- The outer skin of a straddle leg on a pallet truck; 240 a year, for left and right legs.
- Datum: the leg's mid-height (z) and the truck's centre line (y).
- The leg's core is a channel 160 deep with an 18 mm web. Its back is at y 500, and its flanges reach inward to y 440.
- A mast roller presses on the channel with about 14 kN at y 458. The load wheel answers with 12 kN at y 540, so the leg is twisted.
- Length available: 1363 mm, from the bulkhead to a closing plate.
- A wheel plate, inner face at y 580, overlaps the last 93 mm outside.
- A sensor lead's tube runs under the channel, out to y 461.
- The battery bay's floor is welded on top near the bulkhead.
- Indoor use, damp floors.

An open channel is weak in twist, and here wheel and roller are 82 mm apart: 12 kN x 82 mm is about 1 kNm. Closing the channel's back into a box deals with it. Between the walls' middles the box is 85 x 169 mm, so 8 mm of wall sees 1 kNm / (2 x 14,365 x 8), or about 4 MPa.

The shell is one U, laser-cut from 8 mm S235 and folded twice with an inside radius of 10. It has to slip over the channel. An inside height of 160, the channel's own depth, would leave no play, and rolled channels vary by a millimetre or so. So it is folded to the channels' measured depth plus 1 mm, which is 161 at the nominal depth. Its upper flange rests on the channel, so that the bay's floor keeps its height; the gap is all below, and the lower weld bridges it. The flanges lap 30 mm onto the channel's, where a plain fillet weld is easy to reach. They stop at y 470, 9 mm short of the lead's tube.

It is the same above and below its own middle, which lies 0.5 mm under the leg's. So turned over it fits the other leg, where it too is set with its upper flange on the channel and the gap below. The cut edges are broken 0.3, and it is painted with the frame.

The part in CadQuery (millimetres):

```python
"""Leg shell, as on the left leg. x = 0 is the bulkhead's face, y = 0 the shell's outer face (580 from the truck's centre line), z = 0 the leg's mid-height."""

import cadquery as cq

BODY_Y = 580  # half the width of frame and legs
BULK_X = 635
BULK_T = 10
BULK_FRONT = BULK_X + BULK_T
CHANNEL = (160, 60, 18)  # depth, flange, wall of the leg's channel
AXLE_Z = 150
SHELL_T, SHELL_R, SHELL_Y, SHELL_END, WEB_T = 8, 10, 470, 2020, 12
SHELL_PLAY = 1  # inside height over the channel's measured depth; it lies below the channel
LEG_TOP = AXLE_Z + CHANNEL[0] / 2 + SHELL_T
EDGE_BREAK = 0.3

top = LEG_TOP - AXLE_Z
low = -top - SHELL_PLAY
length = SHELL_END - WEB_T - BULK_FRONT
width = BODY_Y - SHELL_Y

inside = (
    cq.Workplane("XY", origin=(0, -width, low + SHELL_T))
    .box(length, width - SHELL_T, top - low - 2 * SHELL_T, centered=False)
    .edges("|X and >Y")
    .fillet(SHELL_R)
)
part = (
    cq.Workplane("XY", origin=(0, -width, low))
    .box(length, width, top - low, centered=False)
    .edges("|X and >Y")
    .fillet(SHELL_R + SHELL_T)
    .cut(inside)
)

# the cut edges on both faces of the sheet, but not across its thickness
part = part.faces("<X or >X or <Y").edges("not (|Z and <Y)").chamfer(EDGE_BREAK)

result = part
```
